Design the piece that keeps a strain wave gear's wave generator on its motor shaft. The shaft ends flush with the generator's hub and has a central M4 thread; the hub has three M3 threads on a 22 mm circle. Both gears of the robot, with 14 and 8 mm shafts, share these threads, so one piece must serve both: 600 a year. It lies in a round recess 34 mm across and 12 deep that also holds the screw heads, and turns at up to 5000 rpm in grease. The gear pushes the generator along the shaft with about 100 N, either way.

One M4 ties this piece to the shaft and three M3 tie it to the generator, so it holds thrust in both directions. A plain disc is enough. At 100 N between the centre and the 22 mm circle, 3 mm of steel bends with a stress in the order of 15 MPa, so mild DC01 will do.

I cut it by laser from sheet, since no face needs machining. The outside is 32 mm, which leaves 1 mm all round in the recess. The centre hole is 4.5 mm and the three others are 3.4, evenly spaced. These clearances let the screws find their threads although shaft and hub are separate pieces; the key, not this disc, carries the torque. With 3 mm used, 9 mm of the recess is left for the heads. Even spacing also keeps it balanced.

The model, in build123d:

```python
"""Generator washer."""

import math
from build123d import *

CLEAR = {3: 3.4, 4: 4.5, 5: 5.5, 6: 6.6, 10: 11}
UP = (Align.CENTER, Align.CENTER, Align.MIN)
CENTRE = [(0, 0)]


def ring_of(circle, count, start=0, about=(0, 0)):
    """Points evenly spaced on a pitch circle."""
    turns = [math.radians(start + 360 * k / count) for k in range(count)]
    return [(about[0] + circle / 2 * math.cos(t), about[1] + circle / 2 * math.sin(t)) for t in turns]


WASHER_D, WASHER_T, WASHER_SCREWS = 32, 3, ring_of(22, 3, 60)


def bored(points, d, start, end, lead=0.0, plane=Plane.XY):
    """Round holes from height start to height end, with a lead-in at the start."""
    way = math.copysign(1, end - start)
    with Locations(plane), Locations(*[(x, y, min(start, end)) for x, y in points]):
        Cylinder(d / 2, abs(end - start), align=UP, mode=Mode.SUBTRACT)
    if lead:
        with Locations(plane), Locations(*[(x, y, start + way * lead / 2) for x, y in points]):
            Cone(*(d / 2 + lead, d / 2)[::int(way)], lead, mode=Mode.SUBTRACT)


with BuildPart() as washer:
    Cylinder(WASHER_D / 2, WASHER_T, align=UP)
    bored(CENTRE, CLEAR[4], 0, WASHER_T)
    bored(WASHER_SCREWS, CLEAR[3], 0, WASHER_T)

result = washer.part
```
